A float keeps a small pool of disinfectant (hypochlorous acid or hydrogen peroxide) at its level by opening a feed valve above it. This lever links the two. Datum: its pivot; x toward the float, z up, mm.
- Pivot: a 3 pin across a bracket whose ears are 21 apart inside.
- Valve: its flat tip, 2 across, hangs at x −9, z 8 when shut. Its stem slides in a guide 8.3 long, whose lower end is at z 24. It must rise about 3 as the lever drops 15°, against 2.5 N at full lift.
- The valve's body, 34 across, has its underside at z 13.8.
- Float: 56 × 32 × 38 high, 20 g, 66 mL, hung under the lever at x 70 by an M4 screw.
- A pin at x 14, 4.4 across, with its top at z 2.4, stops the drop at 15°.
- Free width beside the float: 25 each way from the middle.
- With the pool low, weight alone must open the valve.

At full lift the edge of the valve's tip bears on the sloping lever at x −10, z 11. The arm there is 10 + 11 × tan 15° = 12.9 mm, so opening the valve fully takes 2.5 N × 12.9 mm = 32 N mm, and only weight can supply it. The float's 20 g at 70 mm gives 14 N mm, which isn't enough. So the lever widens into a 60 × 44 mm paddle above the float. In 1.5 mm stainless that weighs about 31 g and adds 21 N mm; screw and arm bring the total to 37, or 36 at 15°. That opens the valve, but leaves only about a tenth, 4 N mm, for friction. At a coefficient of 0.2 the tip's slide along the lever takes 0.2 × 2.6 N × 8 mm = 4 N mm. The slope also pushes the stem sideways with 0.7 N, 13 mm below its guide, which then bears 2.8 N in all and takes another 0.2 × 2.8 N × 12.9 mm = 7 N mm. So as drawn the valve misses its full lift: the lever may stop near 5°, with the valve about 1 mm open. The valve needs a spring of half the force, which halves both the load and its friction. The pool would then stand about 8 mm higher, so the float must hang 8 mm lower, on a spacer and a longer screw. Check the drop on the first unit, with the pool empty, then the pool's level and that the valve still seals. The submerged float can still lift it all.

Stainless 316 is the choice for these liquids, subject to a soak test. The blank is laser-cut and two ears are bent down, 20 mm over the outside, which leaves 0.5 mm on each side in the bracket. The pivot is then drilled 3.3 mm through both ears, so the holes line up and the lever swings freely on its 3 mm pin.

The top face lies 8 mm above the pivot, where it just meets the shut valve. The arm is 10 mm wide, and its tail ends at x −17, so that it stays about 1.7 mm below the valve's body when fully raised.

CAD program (FreeCAD, mm):

```python
"""Float lever."""

import FreeCAD as App
import Part
from FreeCAD import Vector

SKIN = 1.5
CLEARANCE = {3: 3.4, 4: 4.5, 5: 5.5, 6: 6.6}
VALVE_TIP_Z = 1
TAIL = 9
FLOAT_ARM = 70
PIVOT_Z = -7
LEVER_W = 20
PADDLE = (60, 44)


def pad(size, r, start, end, at=(0, 0)):
    """A rounded rectangle, drawn at start."""
    corner = Vector(at[0] - size[0] / 2, at[1] - size[1] / 2, start)
    box = Part.makeBox(size[0], size[1], end - start, corner)
    upright = [e for e in box.Edges if e.BoundBox.ZLength > (end - start) / 2]
    return box.makeFillet(r, upright)


def block(length, y, bottom, top, r):
    """A block along X with its two long top edges rounded."""
    box = Part.makeBox(length, 2 * y, top - bottom, Vector(-length / 2, -y, bottom))
    edges = [
        e for e in box.Edges
        if abs(e.CenterOfMass.z - top) < 1e-6 and abs(abs(e.CenterOfMass.y) - y) < 1e-6
    ]
    return box.makeFillet(r, edges)


def folded(length, y, bottom, top, t, r):
    """A sheet folded down at both sides, with inside radius r."""
    return block(length, y, bottom, top, r + t).cut(block(length, y - t, bottom, top - t, r))


LEVER_TOP = VALVE_TIP_Z - PIVOT_Z

y = LEVER_W / 2
arm = pad((FLOAT_ARM + TAIL + 16, 10), 3, LEVER_TOP - SKIN, LEVER_TOP, ((FLOAT_ARM - TAIL) / 2, 0))
paddle = pad(PADDLE, 5, LEVER_TOP - SKIN, LEVER_TOP, (FLOAT_ARM, 0))  # the weight that opens the valve
bracket = folded(12, y, -5, LEVER_TOP, SKIN, SKIN)
part = arm.multiFuse([paddle, bracket]).removeSplitter()

part = part.cut(Part.makeCylinder(3.3 / 2, LEVER_W, Vector(0, -y, 0), Vector(0, 1, 0)))
part = part.cut(Part.makeCylinder(CLEARANCE[4] / 2, LEVER_TOP, Vector(FLOAT_ARM, 0, 0)))

result = part
Part.show(result)
```
